All leads and air tubes of a machine end at one panel on its base plate. Datum: the base plate's top, at the middle of the panel's outer face; x sideways, y outwards, z up, mm.

The base has M5 threads at x ±70, y -21, and an M4 thread at x 56, y -20 for an earth screw, which must bond panel and base.

The panel holds seven bought connectors: one with an M20 thread, four with M16 and two with M14. Their nuts, on the back, are 23, 19 and 17 across flats. Each thread has a flat, 1.2 deep, to keep it from turning. Leads and tubes reach them from behind.

Allow 100 N from a hand on a plug, in or out. Quantity: 20 a year, for a dry indoor line.

A sheet with one bend does the whole job. It is 3 mm 5052-H32, which bends without cracking at a 3 mm inside radius. The panel is 160 mm wide and 82 mm high, with a 30 mm foot turned to the back.

The connectors sit in two rows, 36 and 64 mm up, at 28 mm pitch, with the upper row shifted by half a pitch. Even the 23 mm nut, 26.6 mm over its corners, keeps more than 3 mm from the next one. Each hole is 0.3 mm over its thread and has a matching flat, so a connector can't turn when a plug is screwed on.

A 100 N push at the upper row bends the foot's corner with 6.4 N m. Over 160 × 3²/6 mm³ that is 27 MPa.

Laser cutting makes the flatted holes at no extra step. The panel is tumbled and anodised, with bare metal left at the earth screw.

The model, in build123d:

```python
"""Connector panel. All leads and tubes end here"""

from collections import namedtuple
from build123d import *

UP = (0, 0, 1)
SUNK = (Align.CENTER, Align.CENTER, Align.MAX)
Thread = namedtuple("Thread", "pitch clearance head counterbore counterbore_depth key")  # ISO 4762, ISO 273
METRIC = {4: Thread(0.7, 4.5, 7, 8, 4.4, 3), 5: Thread(0.8, 5.5, 8.5, 9.5, 5.4, 4),
          6: Thread(1, 6.6, 10, 11, 6.5, 5), 8: Thread(1.25, 9, 13, 15, 8.6, 6)}
COUNTERSINK = 2.24  # ISO 10642, times the thread
RUN_OUT = 2  # pitches of core hole under a blind thread
REAM_STOCK, REAM_RUN_OUT = 0.2, 0.5  # a reamed hole's drill is so much smaller, and goes so much deeper
LEAD_IN = 0.5
DOWEL_LEAD_IN = 0.3
SLOT_PLAY, SLOT_TRAVEL = 0.03, 2  # a slot takes up the spacing of two dowels: it is so much wider than its dowel, and so much longer than wide
Holes = namedtuple("Holes", "kind d face points depth through pitch", defaults=(True, None))


def reamed(d, face, points, depth, through=False):
    return Holes("reamed", d, face, points, depth, through)


def drilled(d, face, points, depth):
    return Holes("drilled", d, face, points, depth)


def at_z(z, points, dx=0, dy=0):
    return [(x + dx, y + dy, z) for x, y in points]


def grid(xs, ys):
    return [(x, y) for x in xs for y in ys]


def pair(pitch, middle=0):
    return (middle - pitch / 2, middle + pitch / 2)


PANEL_W = 160
PANEL_H = 82
PANEL_FOOT = 30
PANEL_T = 3
PANEL_BEND = 3
PANEL_BOLTS, PANEL_ROWS, PANEL_PITCH = grid(pair(140), (-21,)), (36, 64), 28
EARTH = (56, -20)
POWER_THREAD = 20
SIGNAL_THREAD = 16
UNION_THREAD = 14
SOCKET_PLAY = 0.3
SOCKET_FLAT = 1.2  # off one side of a socket's thread and of its hole, so that it can't turn
SOCKETS = {"gantry": (-PANEL_PITCH, PANEL_ROWS[0], SIGNAL_THREAD), "valve air": (0, PANEL_ROWS[0], UNION_THREAD),
           "rest sensor": (PANEL_PITCH, PANEL_ROWS[0], SIGNAL_THREAD), "ejector": (-1.5 * PANEL_PITCH, PANEL_ROWS[1], SIGNAL_THREAD),
           "ejector air": (-0.5 * PANEL_PITCH, PANEL_ROWS[1], UNION_THREAD), "encoder": (0.5 * PANEL_PITCH, PANEL_ROWS[1], SIGNAL_THREAD),
           "power": (1.5 * PANEL_PITCH, PANEL_ROWS[1], POWER_THREAD)}


def profile(plane, corners):
    """A sketch on plane through corners (u, v), or (u, v, radius) where one is rounded."""
    with BuildSketch(plane) as sketch:
        Polygon(*[c[:2] for c in corners], align=None)
        for u, v, radius in (c for c in corners if len(c) == 3):
            fillet(sketch.vertices().sort_by_distance((u, v, 0))[0], radius)
    return sketch.sketch


def lead_in(d, mouths, size=LEAD_IN):
    """Chamfers the mouths (point, outward direction) of a bore."""
    with Locations(*[Plane(point, z_dir=face) for point, face in mouths]):
        Cone(d / 2 - size, d / 2 + size, 2 * size, align=SUNK, mode=Mode.SUBTRACT)


def dowel_slot(holes):
    """The slot of a locating pair, with its lead-in."""
    first, second = map(Vector, holes.points)
    mouth = Plane(second, x_dir=first - second, z_dir=holes.face)
    for wider, depth, taper in ((0, holes.depth, 0), (2 * DOWEL_LEAD_IN, DOWEL_LEAD_IN, 45)):
        with BuildSketch(mouth) as slot:
            SlotCenterToCenter(SLOT_TRAVEL, holes.d + SLOT_PLAY + wider)
        extrude(slot.sketch, depth, dir=-mouth.z_dir, taper=taper, mode=Mode.SUBTRACT)


def drill(*groups):
    for holes in groups:
        if holes.kind == "located":
            dowel_slot(holes)
            holes = reamed(holes.d, holes.face, holes.points[:1], holes.depth)
        with Locations(*[Plane(point, z_dir=holes.face) for point in holes.points]):
            screwed = holes.kind in ("counterbored", "countersunk")
            Cylinder((METRIC[holes.d].clearance if screwed else holes.d) / 2, holes.depth, align=SUNK, mode=Mode.SUBTRACT)
            if holes.kind == "counterbored":
                Cylinder(METRIC[holes.d].counterbore / 2, METRIC[holes.d].counterbore_depth, align=SUNK, mode=Mode.SUBTRACT)
            if holes.kind == "countersunk":
                Cone(holes.d / 2, COUNTERSINK * holes.d / 2, (COUNTERSINK - 1) * holes.d / 2, align=SUNK, mode=Mode.SUBTRACT)
            if holes.kind == "tapped" and not holes.through:
                Cylinder((holes.d - holes.pitch) / 2, holes.depth + RUN_OUT * holes.pitch, align=SUNK, mode=Mode.SUBTRACT)
            if holes.kind == "reamed" and not holes.through:
                Cylinder((holes.d - REAM_STOCK) / 2, holes.depth + REAM_RUN_OUT, align=SUNK, mode=Mode.SUBTRACT)
        if holes.kind == "reamed":
            lead_in(holes.d, [(point, holes.face) for point in holes.points], DOWEL_LEAD_IN)


with BuildPart() as panel:
    angle = profile(Plane.YZ, [(-PANEL_FOOT, 0), (0, 0, PANEL_BEND + PANEL_T), (0, PANEL_H), (-PANEL_T, PANEL_H),
                               (-PANEL_T, PANEL_T, PANEL_BEND), (-PANEL_FOOT, PANEL_T)])
    extrude(angle, PANEL_W / 2, both=True)
    drill(drilled(METRIC[5].clearance, UP, at_z(PANEL_T, PANEL_BOLTS), PANEL_T), drilled(METRIC[4].clearance, UP, at_z(PANEL_T, [EARTH]), PANEL_T))
    for x, z, d in SOCKETS.values():
        with BuildSketch(Plane.XZ):
            with Locations((x, z)):
                Circle((d + SOCKET_PLAY) / 2)
            with Locations((x + (d + SOCKET_PLAY) / 2 - SOCKET_FLAT, z)):
                Rectangle(d, d, align=(Align.MIN, Align.CENTER), mode=Mode.SUBTRACT)
        extrude(amount=PANEL_T, mode=Mode.SUBTRACT)

result = panel.part
```
